A fixed bridge holds a screwdriving head over a moving table, and this is its right-hand upright. x is measured from the machine's centreline, y back from the deck's front edge.
- It stands on a 12 mm deck and carries a crossbeam with a 10 mm floor, 372 mm above the deck. Beam and deck must stay square to each other.
- Room: x 130, where the table passes, to x 208.5, inside a sheet cover; y up to 430.
- Two cable runs, each 10 mm across, rise from a 12 x 44 mm slot in the deck centred on (200.5, 346). They need clipping about every 150 mm.
- The X drive's 80 N peak is shared by two uprights, so 40 N pushes this one sideways at its top. Sway must be small against the 0.6 mm that the head has to spare when it picks up a screw.
- The Z drive can lift the beam with 340 N at y 108, of which 306 N can fall on this upright.
- 300 a year.

Sideways stiffness decides the section. It is a channel, open outward: a 12 mm web 125 mm deep, with 17 mm flanges that bring it to 25 mm. Its second moment against the X drive is 77,600 mm⁴, where the web alone has 18,000. With both ends held, 40 N moves the top by 40 x 372³/(12 x 69,000 x 77,600) ≈ 0.03 mm. A flat web would give 0.14 mm.

The 125 mm depth runs front to back, along the lever of the Z drive's push.

The channel also houses the cables. It is 13 mm deep and lies over the deck's slot, and six M4 threads in the web take the clips.

Each end has five M6 threads, three in the web and one in each flange, so the joint uses the channel's full width. Two 5 mm dowels at each end fix its position. Six more M4 threads, in the front and rear edges, hold the cover.

It is milled from 6061-T6 plate, with the channel and both ends cut in one holding to keep the ends parallel, then anodised.

The part in CadQuery (millimetres):

```python
"""Right column.

The origin is on the deck's top, in the middle of the web's thickness and of the column's depth:
188 from the machine's centreline and 359 behind the deck's front edge.
The heights of the cover's screws and of the clips are given from the bench, 180 below the deck's top.
"""

import math
import cadquery as cq

SIDES = (-1, 1)
SHEET = 1.5
DECK_Z = 180
DECK_T = 12
PRESS = 0.02  # the dowels are this much larger than their holes
COLUMN_T, COLUMN_Y, COLUMN_L, COLUMN_H = 12, 359, 125, 372
COLUMN_BOLT_PITCH, COLUMN_DOWELS, DOWEL_D = 46, (-34, 10), 5
COLUMN_W, COLUMN_FLANGE, FLANGE_BOLTS = 25, 17, (11, 101)  # a channel, open to its cover; the flanges' bolts lie outside the web's row
COLUMN_SCREW_Z = (291, 417, 543)
BEAM_FLOOR = 10
LEVELS = ("foot", "middle", "top")
COLUMN_CLIP_PITCH = 149
COLUMN_CLIPS = {"X": (333, 193, 5, -1), "Z": (358, 238, 5, 1)}  # y and z of the lowest, lean, side of the screws
PITCH = {4: 0.7, 6: 1}
CLIP_D = 10
CLIP_LEGS = 2.6
CLIP_SCREW = 8
CLIP_WASHER_T = 0.8
DOWEL_DEPTH = 10


def thread_depth(d, length, grip):
    return math.ceil(2 * (length - grip + 1.5 * PITCH[d])) / 2


def tapped_holes(body, face, spots, d, length, grip):
    """Blind threads that end 1.5 pitches past the screws' tips, with drills that run two pitches further."""
    depth = thread_depth(d, length, grip)
    return (
        body.copyWorkplane(cq.Workplane(face))
        .pushPoints(spots)
        .cboreHole(d - PITCH[d], d, depth, depth + 2 * PITCH[d])
    )


def clip_spots():
    """The y and z of the clips' screws on the web, in rows that lean."""
    spots = []
    for y, z, lean, way in COLUMN_CLIPS.values():
        a = math.radians(lean)
        across = way * (CLIP_D / 2 + CLIP_SCREW)
        for k in range(len(LEVELS)):
            up = k * COLUMN_CLIP_PITCH
            spots.append((
                y - COLUMN_Y + across * math.cos(a) + up * math.sin(a),
                z - DECK_Z - across * math.sin(a) + up * math.cos(a),
            ))
    return spots


inner, outer = -COLUMN_T / 2, COLUMN_W - COLUMN_T / 2

# the channel
plate = (
    cq.Workplane("XY", origin=(inner, 0, 0))
    .box(COLUMN_W, COLUMN_L, COLUMN_H, centered=(False, True, False))
    .cut(
        cq.Workplane("XY", origin=(-inner, 0, 0))
        .box(outer + inner, COLUMN_L - 2 * COLUMN_FLANGE, COLUMN_H, centered=(False, True, False))
    )
)

# dowel holes in both ends
for z in (0, COLUMN_H):
    plate = plate.cut(
        cq.Workplane("XY", origin=(0, 0, z))
        .pushPoints([(0, y) for y in COLUMN_DOWELS])
        .circle((DOWEL_D - PRESS) / 2)
        .extrude(DOWEL_DEPTH, both=True)
    )

# threads for the bolts through the deck and the beam
COLUMN_THREADS = [(0, 0)]
COLUMN_THREADS += [(0, s * COLUMN_BOLT_PITCH) for s in SIDES]
COLUMN_THREADS += [(FLANGE_BOLTS[0], s * FLANGE_BOLTS[1] / 2) for s in SIDES]
foot = cq.Plane(origin=(0, 0, 0), xDir=(1, 0, 0), normal=(0, 0, -1))
top = cq.Plane(origin=(0, 0, COLUMN_H), xDir=(1, 0, 0), normal=(0, 0, 1))
plate = tapped_holes(plate, foot, COLUMN_THREADS, 6, 25, DECK_T)
plate = tapped_holes(plate, top, COLUMN_THREADS, 6, 25, BEAM_FLOOR)

# threads for the cover's screws in the flanges
for s in SIDES:
    flange = cq.Plane(origin=(0, s * COLUMN_L / 2, 0), xDir=(0, 0, 1), normal=(0, s, 0))
    plate = tapped_holes(plate, flange, [(z - DECK_Z, 0) for z in COLUMN_SCREW_Z], 4, 8, SHEET)

# threads for the cable clips' screws in the web
web = cq.Plane(origin=(COLUMN_T / 2, 0, 0), xDir=(0, 1, 0), normal=(1, 0, 0))
plate = tapped_holes(plate, web, clip_spots(), 4, 8, CLIP_LEGS + CLIP_WASHER_T)

result = plate
```
